Wanted: the output shaft of a servo with its wheel, 100,000 a year, for 0.59 N m at stall and 36 N sideways at the arm, up to 60 °C. Heights start at the wheel's underside. The driving pinion, 11 mm away, has 10 teeth of module 0.55 and 7 mm tip diameter, from 0 to 6.1 mm; above it a 15 mm wheel turns on the same axis up to 9.3 mm. A 6 x 8 x 3 mm bushing travels in the underside and runs on a fixed post. A like bushing is fixed at 10 to 13 mm. A 3 mm potentiometer shaft with a 0.7 mm flat rises through the post to 6.8 mm and must follow without play. The top, at 18 mm, takes customers' arms: 25-tooth spline, 5.9 mm over 5.3 mm, 4 mm long, held by a 2.6 x 8 mm screw. Fixed ribs, from 4.2 mm radius outward and above 6.4 mm, end the travel at ±100°.

Wheel, shaft, stop and spline all carry the same torque, so I mould them as one piece in glass-filled nylon. Teeth, journal and spline share a mould half and run true. The wheel has 29 teeth and a 5.8 mm face, for 74 N at stall.

The underside seats the lower bushing at 7.92 mm, a press fit. Round it the wheel is cored out 3 mm deep, with six spokes, to keep sections even. The upper journal is 5.94 mm, giving 0.06 mm of play. Below it the collar is only 6.6 mm, because the 15 mm wheel reaches within 3.5 mm of the axis.

A lug 2.4 mm wide and 6.8 mm in radius meets the ribs and takes 0.59 / 0.0055 = 107 N. It points away from the 15 mm wheel at neutral and never reaches it within ±100°.

The potentiometer's shaft enters a flatted pocket with 0.1 mm of clearance, where three crush ribs take out the play. The screw gets a 2.1 mm pilot, 7.6 mm deep.

The model, in CadQuery:

```python
"""Output gear. Wheel, stop lug, journal and spline in one piece.

The part's z = 0 is the wheel's underside. The Z_ constants count from the servo's base, where that underside lies at Z_GEAR_3 = 25.7.
"""

from math import acos, cos, pi, radians, sin, tan
import cadquery as cq

DRAFT = 0.6
STAGE_4 = dict(module=0.55, pinion=10, wheel=29, centres=11, shift=0.3, pinion_tip=7, wheel_tip=17.1, backlash=0.05)
FACE_1 = 1.2
FACE_2 = 1.7
FACE_4 = 5.8
PRESSURE_ANGLE, GEAR_GAP, END_PLAY = 20, 0.3, 0.3
ROOT_ROUND, ROOT_PLAY = 0.35, 0.22          # least height of the round between two teeth, and room under a tip, in modules
GATE_GAP = 0.5                              # room for the gates' marks under the first gear
Z_UNDER, DECK_T = 20.5, 1.2                 # motor and potentiometer lie against the deck's underside
Z_DECK = Z_UNDER + DECK_T
Z_GEAR_1 = Z_DECK + GATE_GAP
Z_GEAR_2 = Z_GEAR_1 + FACE_1 + GEAR_GAP
Z_GEAR_3 = Z_GEAR_2 + FACE_2 + GEAR_GAP     # underside of the output gear too
LEAD_IN = 0.3
BUSH_BORE = 6
BUSH_D = 8
BUSH_L = 3
BUSH_PLAY, BUSH_PRESS = 0.06, 0.08          # over all tolerances: play 0.025 to 0.13, press 0.035 to 0.14
JOURNAL_D, COLLAR_D = BUSH_BORE - BUSH_PLAY, 6.6
Z_BUSH = 35.7                               # underside of the upper bushing
HUB_4_D = 10
RIM_4_D = 12.1
SPOKES = 6
SPOKE_T = 1.5
LUG_W = 2.4
LUG_R = 6.8
LUG_H = 3
SPLINE_D, SPLINE_ROOT_D, SPLINE_TEETH, SPLINE_L = 5.9, 5.3, 25, 4       # standard 25-tooth servo spline
Z_SPLINE = 43.7                             # its tip
HORN_PILOT_D = 2.1
HORN_PILOT_L = 7.6
POT_SHAFT_D = 3
POT_FLAT = 0.7
Z_POT_TIP = 32.5
KEY_PLAY, KEY_GRIP, KEY_RIB_R, KEY_RIB_L, KEY_RIB_Y = 0.1, 0.05, 0.4, 2.4, 0.75


def polar(r, angle):
    return r * cos(angle), r * sin(angle)


def involute(angle):
    return tan(angle) - angle


def gear(module, teeth, shift, tip, root, thinning=0.0, turn=0.0):
    """The outline of an involute spur gear between the radii of root and tip, with round roots and a tooth on +x, turned by a share of its pitch."""
    alpha, pitch = radians(PRESSURE_ANGLE), module * teeth / 2
    base = pitch * cos(alpha)
    start = max(base, root + ROOT_ROUND * module)
    middle = start + 0.4 * (tip - start)

    def half(r):
        return (module * (pi / 2 + 2 * shift * tan(alpha)) - thinning) / (2 * pitch) + involute(alpha) - involute(acos(min(base / r, 1)))

    gap = 2 * pi / teeth
    outline = cq.Workplane("XY").moveTo(*polar(start, gap * turn - half(start)))
    for k in range(teeth):
        a = gap * (k + turn)
        outline = (
            outline
            .threePointArc(polar(middle, a - half(middle)), polar(tip, a - half(tip)))
            .threePointArc(polar(tip, a), polar(tip, a + half(tip)))
            .threePointArc(polar(middle, a + half(middle)), polar(start, a + half(start)))
            .threePointArc(polar(root, a + gap / 2), polar(start, a + gap - half(start)))
        )
    return outline.close()


def wheel(module, pinion, wheel, centres, shift, pinion_tip, wheel_tip, backlash):
    """In mesh with its pinion, which lies on the x axis. The backlash comes off the wheel's teeth."""
    alpha, teeth = radians(PRESSURE_ANGLE), pinion + wheel
    working = acos(module * teeth / 2 * cos(alpha) / centres)
    wheel_shift = (involute(working) - involute(alpha)) * teeth / (2 * tan(alpha)) - shift
    root = centres - pinion_tip / 2 - ROOT_PLAY * module
    return gear(module, wheel, wheel_shift, wheel_tip / 2, root, backlash, 0 if wheel % 2 else 0.5)


def turned(points, x=0.0, y=0.0):
    """A solid of revolution from (radius, z) points, about the upright through x, y."""
    return cq.Workplane("XZ").polyline(points).close().revolve(360, (0, 0), (0, 1)).translate((x, y, 0))


def taper(length, angle=DRAFT):
    return length * tan(radians(angle))


collar, tip = Z_BUSH - END_PLAY - Z_GEAR_3, Z_SPLINE - Z_GEAR_3
r, pocket = JOURNAL_D / 2, Z_POT_TIP + 0.5 - Z_GEAR_3

part = wheel(**STAGE_4).extrude(FACE_4)
part = part.union(turned([(0, FACE_4), (COLLAR_D / 2 + taper(collar - FACE_4), FACE_4), (COLLAR_D / 2, collar), (r, collar), (r, collar + BUSH_L + END_PLAY),
                          (r - 0.01, tip - SPLINE_L), (0, tip - SPLINE_L)]))

corners = [(SPLINE_ROOT_D, -0.4), (SPLINE_D, -0.1), (SPLINE_D, 0.1), (SPLINE_ROOT_D, 0.4)]
spline = (
    cq.Workplane("XY", origin=(0, 0, tip - SPLINE_L))
    .polyline([polar(d / 2, 2 * pi * (k + t) / SPLINE_TEETH) for k in range(SPLINE_TEETH) for d, t in corners])
    .close()
    .extrude(SPLINE_L)
    .cut(turned([(r, tip - LEAD_IN - 0.1), (r, tip), (r - LEAD_IN - 0.1, tip)]))
)
part = part.union(spline)

lug = cq.Workplane("XY", origin=(LUG_R / 2, 0, FACE_4)).rect(LUG_R, LUG_W).extrude(LUG_H, taper=DRAFT)
part = part.union(lug)

# cored out from below between hub and rim, with spokes
lean = taper(BUSH_L, 1)
hollows = turned([(HUB_4_D / 2, 0), (RIM_4_D / 2, 0), (RIM_4_D / 2 - lean, BUSH_L), (HUB_4_D / 2 + lean, BUSH_L)])
spoke = (
    cq.Workplane("YZ")
    .polyline([(-SPOKE_T / 2, 0), (SPOKE_T / 2, 0), (SPOKE_T / 2 + lean, BUSH_L), (-SPOKE_T / 2 - lean, BUSH_L)])
    .close()
    .extrude(RIM_4_D)
)
for k in range(SPOKES):
    hollows = hollows.cut(spoke.rotate((0, 0, 0), (0, 0, 1), 360 / SPOKES * k))
part = part.cut(hollows)

# seat of the lower bushing
seat = (BUSH_D - BUSH_PRESS) / 2
part = part.cut(turned([(0, 0), (seat + LEAD_IN / 2, 0), (seat, LEAD_IN), (seat, BUSH_L), (POT_SHAFT_D / 2 + LEAD_IN, BUSH_L), (0, BUSH_L + POT_SHAFT_D / 2 + LEAD_IN)]))

# pocket for the potentiometer's shaft; three crush ribs grip its tip, so that the feedback has no play
shaft, flat, lean = POT_SHAFT_D / 2 + KEY_PLAY, POT_SHAFT_D / 2 - POT_FLAT + KEY_PLAY, taper(pocket - BUSH_L)
flatted = (
    cq.Workplane("XZ")
    .polyline([(-POT_SHAFT_D, BUSH_L), (flat + lean, BUSH_L), (flat, pocket), (-POT_SHAFT_D, pocket)])
    .close()
    .extrude(POT_SHAFT_D, both=True)
)
part = part.cut(turned([(0, BUSH_L), (shaft + lean, BUSH_L), (shaft, pocket), (0, pocket)]).intersect(flatted))
stand, start = POT_SHAFT_D / 2 + KEY_RIB_R - KEY_GRIP, pocket - KEY_RIB_L
for x, y in [(-stand, 0), (stand - POT_FLAT, KEY_RIB_Y), (stand - POT_FLAT, -KEY_RIB_Y)]:
    part = part.union(turned([(0, start), (KEY_RIB_R / 2, start), (KEY_RIB_R, start + 2 * LEAD_IN), (KEY_RIB_R, pocket), (0, pocket)], x, y))

# pilot for the horn screw
pilot = HORN_PILOT_D / 2
part = part.cut(turned([(0, tip), (pilot + LEAD_IN, tip), (pilot + 0.03, tip - LEAD_IN), (pilot + 0.03 - taper(HORN_PILOT_L), tip - HORN_PILOT_L), (0, tip - HORN_PILOT_L)]))

result = part
```
